We need the body of a hand-lever cutter for model strip, 3,000 a year, at most 200 mm square, light and cheap; positions run from the centre of its deck surface, y toward the user. An 8 mm wide lever hub, with a wave washer let into its +x flank that stands 0.4 mm proud until squeezed, turns on a 6 m6 × 24 dowel at y -68, 13 mm up, and its heel stops on the deck; the blade lands at deck level along x 0, y -54 to -15, on a loose PVC mat 99.6 ±0.2 mm square and 2 mm thick, while strip and guides bear on a straight edge at y -49.5 that needs eighth-inch marks, with lines for odd angles nearby. Two M4 screws at x ±57, y -56.5 reach 4 mm below the deck, through springs seated 2.3 mm above it; four tapered rubber stems, 5.5 mm thick and 8 mm long, push in from below at ±81.5, and the worst cut presses 1,020 N down at the straight edge while the dowel pulls up 870 N.

One A380 die casting holds every position in one piece and stays light: 178 mm square, hollow, with 2.5 mm walls. A rib runs under the blade's line and two cross it, because the cut presses there.

The ears are cast as one block and the 8.05 mm gap is milled, which leaves the hub 0.05 mm of play. One ear is reamed 6.02 so that the dowel slips in, the other 5.98 so that it grips. Cores thin the ears from below but leave 3.5 mm under the bore, as much as above it.

The fence is 2 mm high and milled together with the 100.2 mm mat pocket, so the mat butts against it. Even the largest mat keeps 0.4 mm of play. A 2 mm slot lets the blade's heel through the fence. Bosses give the M4 threads 8.3 mm of depth. Foot sockets are 5 mm at the mouth and taper 3° a side, to squeeze the stems. Scale and angle lines are cast 0.4 mm deep.

The model, in CadQuery:

```python
"""Base; its origin lies on the bench, 28 mm under the middle of the deck surface."""

from math import atan2, cos, degrees, radians, sin, tan
import cadquery as cq

BASE_W, DECK_W, SKIRT_H, CORNER_R, RIM_R = 178, 162, 25, 3, 0.8
FOOT_H = 3
FOOT_XY = 81.5
DECK_Z = FOOT_H + SKIRT_H
SKIRT_SLOPE = degrees(atan2((BASE_W - DECK_W) / 2, SKIRT_H))
RELIEF_L, RELIEF_H = 108, 4
DRAFT = 2.5
CORE_DRAFT = 3
MARK_DRAFT = 10
WALL, ROOT_R = 2.5, 0.8
RIB_T, RIB_Z, CROSS_RIB_Y = 1.8, 12, 35  # ribs under the cut and across it
SOCKET_D, SOCKET_DEPTH, SOCKET_WALL = 5, 12, 2  # for the foot's stem
FENCE_Y, FENCE_W, FENCE_H, SMALL_R = -49.5, 7.5, 2, 0.5
FENCE_SLOT_W, FENCE_SLOT_DEPTH = 2, 1  # the blade's heel passes through the fence
TICK_PITCH, TICKS, TICK_W, TICK_LONG, TICK_SHORT, MARK_DEPTH = 25.4 / 8, 22, 0.6, 3, 1.8, 0.4
MARK_FLARE = 2 * MARK_DEPTH * tan(radians(MARK_DRAFT))  # marks are this much wider at the top
RAY_ANGLES, RAY_X0, RAY_X1, RAY_Y1, RAY_W = (10, 20, 30, 40, 45, 50, 60), 54, 71.5, 69, 0.8
MAT_W, MAT_T, MAT_PLAY, MAT_R = 99.6, 2, 0.6, 1.2  # the play takes up the die's 0.2 and the PVC's growth in a warm room
POCKET_W, POCKET_STOCK = MAT_W + MAT_PLAY, 0.5  # fence face is cast proud and milled square
POCKET_Y = FENCE_Y + POCKET_W / 2
YOKE_W, YOKE_L, YOKE_H, YOKE_R, YOKE_EDGE_R, YOKE_ROOT_R = 25, 18, 19.5, 5, 1.5, 1.5
EAR_CORE_X, EAR_CORE_W, EAR_CORE_L, EAR_CORE_H = 8, 4, 12, 9  # the pockets leave as much metal under the pin as stands over it
CLAMP_X, CLAMP_Y, BOSS_D, BOSS_H = 57, -56.5, 8, 2.3
BOSS_Z = 22  # lower end of the screw bosses
PIN_Y = -68
PIN_Z = 41
NEAR_BORE = 6.02
FAR_BORE = 5.98
EAR_MOUTH_D = 6.8
EAR_X = YOKE_W / 2 - (PIN_Z - DECK_Z) * tan(radians(DRAFT))
SIDE_PLAY, LEAD_IN = 0.05, 0.8  # a chamfer on the far ear squeezes the washer as the lever goes in
LEVER_W = 8
GAP, GAP_END_Y = LEVER_W + SIDE_PLAY, PIN_Y + YOKE_L / 2  # milled between the ears
THREAD_D = 4
CLAMPS = [(-CLAMP_X, CLAMP_Y), (CLAMP_X, CLAMP_Y)]
FEET = [(x, y) for x in (-FOOT_XY, FOOT_XY) for y in (-FOOT_XY, FOOT_XY)]


def level(z, x=0, y=0):
    """A level workplane at height z."""
    return cq.Workplane("XY", origin=(x, y, z))


def skirt(height):
    return (
        level(FOOT_H)
        .rect(BASE_W, BASE_W)
        .extrude(height, taper=SKIRT_SLOPE)
        .edges("not #Z")
        .fillet(CORNER_R)
    )


def underside():
    """The hollow under the deck: corner posts, mat floor, screw bosses and ribs stand in it."""
    ceiling, inner, post_r = DECK_Z - WALL, BASE_W - 2 * WALL / cos(radians(SKIRT_SLOPE)), SOCKET_D / 2 + SOCKET_WALL
    post_pitch = 2 * (FOOT_XY + post_r)
    post_sketch = (
        cq.Sketch()
        .rarray(post_pitch, post_pitch, 2, 2)
        .rect(4 * post_r, 4 * post_r)
        .reset()
        .vertices()
        .fillet(post_r)
    )
    floor_sketch = cq.Sketch().rect(POCKET_W + WALL, POCKET_W + WALL).vertices().fillet(WALL)
    posts = level(FOOT_H).placeSketch(post_sketch).extrude(SKIRT_H, taper=-CORE_DRAFT)
    floor = level(ceiling - MAT_T, y=POCKET_Y).placeSketch(floor_sketch).extrude(SKIRT_H, taper=-CORE_DRAFT)
    bosses = level(BOSS_Z).pushPoints(CLAMPS).circle(BOSS_D / 2).extrude(SKIRT_H, taper=-CORE_DRAFT)
    rib = level(RIB_Z).rect(RIB_T, BASE_W).extrude(SKIRT_H, taper=-CORE_DRAFT)
    cross_ribs = (
        level(RIB_Z)
        .pushPoints([(0, -CROSS_RIB_Y), (0, CROSS_RIB_Y)])
        .rect(BASE_W, RIB_T)
        .extrude(SKIRT_H, taper=-CORE_DRAFT)
    )
    room = level(FOOT_H).rect(inner, inner).extrude(ceiling - FOOT_H, taper=SKIRT_SLOPE)
    for feature in (posts, floor, bosses, rib.union(cross_ribs)):
        room = room.cut(feature)
    return room.edges("not <Z").fillet(ROOT_R)


def ear_cores():
    """Pockets that thin the ears from below."""
    return (
        level(DECK_Z - WALL)
        .pushPoints([(-EAR_CORE_X, PIN_Y), (EAR_CORE_X, PIN_Y)])
        .slot2D(EAR_CORE_L, EAR_CORE_W, 90)
        .extrude(EAR_CORE_H, taper=CORE_DRAFT)
        .faces(">Z")
        .edges()
        .fillet(ROOT_R)
    )


def is_root(edge):
    """Whether an edge is the foot of the fence's back or of a screw boss on the deck."""
    at, fence_back = edge.Center(), FENCE_Y - FENCE_W
    on_fence = fence_back < at.y < fence_back + 0.2
    on_boss = abs(abs(at.x) - CLAMP_X) < 0.1 and CLAMP_Y - BOSS_D / 2 - 0.1 < at.y < fence_back
    return abs(at.z - DECK_Z) < 0.01 and edge.Length() > BOSS_D and (on_fence or on_boss)


def base_casting():
    """The base with its yoke still in one block, stock on the fence, and the mat pocket not yet cut."""
    yoke = (
        level(DECK_Z, y=PIN_Y)
        .rect(YOKE_W, YOKE_L)
        .extrude(YOKE_H, taper=DRAFT)
        .edges("|X")
        .edges(">Z")
        .fillet(YOKE_R)
    )
    yoke = yoke.faces("<X or >X").edges("not <Z").fillet(YOKE_EDGE_R)
    fence = (
        level(DECK_Z - MAT_T, y=FENCE_Y + (POCKET_STOCK - FENCE_W) / 2)
        .rect(BASE_W, FENCE_W + POCKET_STOCK)
        .extrude(MAT_T + FENCE_H, taper=DRAFT)
        .intersect(skirt(SKIRT_H + FENCE_H))
    )
    fence = fence.faces(">Z").edges("not >Y").fillet(RIM_R)

    base = skirt(SKIRT_H).faces(">Z").edges().fillet(RIM_R).union(yoke)
    yoke_root = cq.selectors.BoxSelector(
        (-YOKE_W / 2 - 0.5, PIN_Y - YOKE_L / 2 - 0.5, DECK_Z - 0.01),
        (YOKE_W / 2 + 0.5, PIN_Y + YOKE_L / 2 + 0.5, DECK_Z + 0.01),
    )
    base = base.edges(yoke_root).fillet(YOKE_ROOT_R)
    base = base.union(fence)
    base = base.union(level(DECK_Z).pushPoints(CLAMPS).circle(BOSS_D / 2).extrude(BOSS_H, taper=DRAFT))
    # The back of the fence and the bosses blend into the deck
    base = base.edges().filter(is_root).fillet(SMALL_R)
    # Hollow underside, cored ears and foot sockets
    base = base.cut(underside()).cut(ear_cores())
    base = base.cut(level(FOOT_H).pushPoints(FEET).circle(SOCKET_D / 2).extrude(SOCKET_DEPTH, taper=CORE_DRAFT))
    # The skirt is relieved between the corners
    for side in ("XZ", "YZ"):
        base = base.cut(
            cq.Workplane(side, origin=(0, 0, FOOT_H - 0.5))
            .slot2D(RELIEF_L, 2 * (RELIEF_H + 0.5))
            .extrude(BASE_W, both=True)
        )
    # The blade's slot in the fence
    base = base.cut(
        level(DECK_Z - FENCE_SLOT_DEPTH, y=FENCE_Y)
        .slot2D(2 * FENCE_W - 1, FENCE_SLOT_W, 90)
        .extrude(FENCE_SLOT_DEPTH + FENCE_H, taper=-CORE_DRAFT)
    )
    # Inch scale, read outward from the blade
    for first, length in ((1, TICK_SHORT), (2, TICK_LONG)):
        places = [(side * n * TICK_PITCH, FENCE_Y) for n in range(first, TICKS + 1, 2) for side in (-1, 1)]
        base = base.cut(
            level(DECK_Z + FENCE_H)
            .pushPoints(places)
            .rect(TICK_W + MARK_FLARE, 2 * length + MARK_FLARE)
            .extrude(-MARK_DEPTH, taper=MARK_DRAFT)
        )
    # Protractor rays, from where the blade meets the fence
    rays = cq.Workplane("XY")
    for angle in RAY_ANGLES:
        way_x, way_y = cos(radians(angle)), sin(radians(angle))
        start, end = RAY_X0 / way_x, min(RAY_X1 / way_x, (RAY_Y1 - FENCE_Y) / way_y)
        ray = (
            level(DECK_Z, y=FENCE_Y)
            .transformed(rotate=(0, 0, angle))
            .center((start + end) / 2, 0)
            .rect(end - start + MARK_FLARE, RAY_W + MARK_FLARE)
            .extrude(-MARK_DEPTH, taper=MARK_DRAFT)
        )
        rays = rays.add(ray).add(ray.mirror("YZ"))
    return base.cut(rays)


base = base_casting()
# Mat pocket and fence face
base = base.cut(
    level(DECK_Z - MAT_T, y=POCKET_Y)
    .box(POCKET_W, POCKET_W, MAT_T, centered=(True, True, False))
    .edges("|Z")
    .fillet(MAT_R)
)
base = base.cut(level(DECK_Z, y=FENCE_Y).box(BASE_W, FENCE_W, FENCE_H, centered=(True, False, False)))
# Gap between the ears, lead-in and pin bores
base = base.cut(level(DECK_Z, y=GAP_END_Y + GAP / 2 - YOKE_L).slot2D(2 * YOKE_L, GAP, 90).extrude(YOKE_H))
base = base.cut(
    cq.Workplane("XZ", origin=(GAP / 2, PIN_Y, DECK_Z + YOKE_H))
    .polygon(4, 2 * LEAD_IN)
    .extrude(YOKE_L / 2, both=True)
)
base = base.cut(
    level(PIN_Z, y=PIN_Y)
    .polyline(
        [
            (-YOKE_W, 0),
            (-YOKE_W, EAR_MOUTH_D / 2),
            (-EAR_X, EAR_MOUTH_D / 2),
            (-EAR_X + (EAR_MOUTH_D - NEAR_BORE) / 2, NEAR_BORE / 2),
            (0, NEAR_BORE / 2),
            (0, FAR_BORE / 2),
            (YOKE_W, FAR_BORE / 2),
            (YOKE_W, 0),
        ]
    )
    .close()
    .revolve(360, (0, 0, 0), (1, 0, 0))
)
base = base.cut(level(BOSS_Z).pushPoints(CLAMPS).circle(THREAD_D / 2).extrude(DECK_Z + BOSS_H - BOSS_Z))

result = base
```
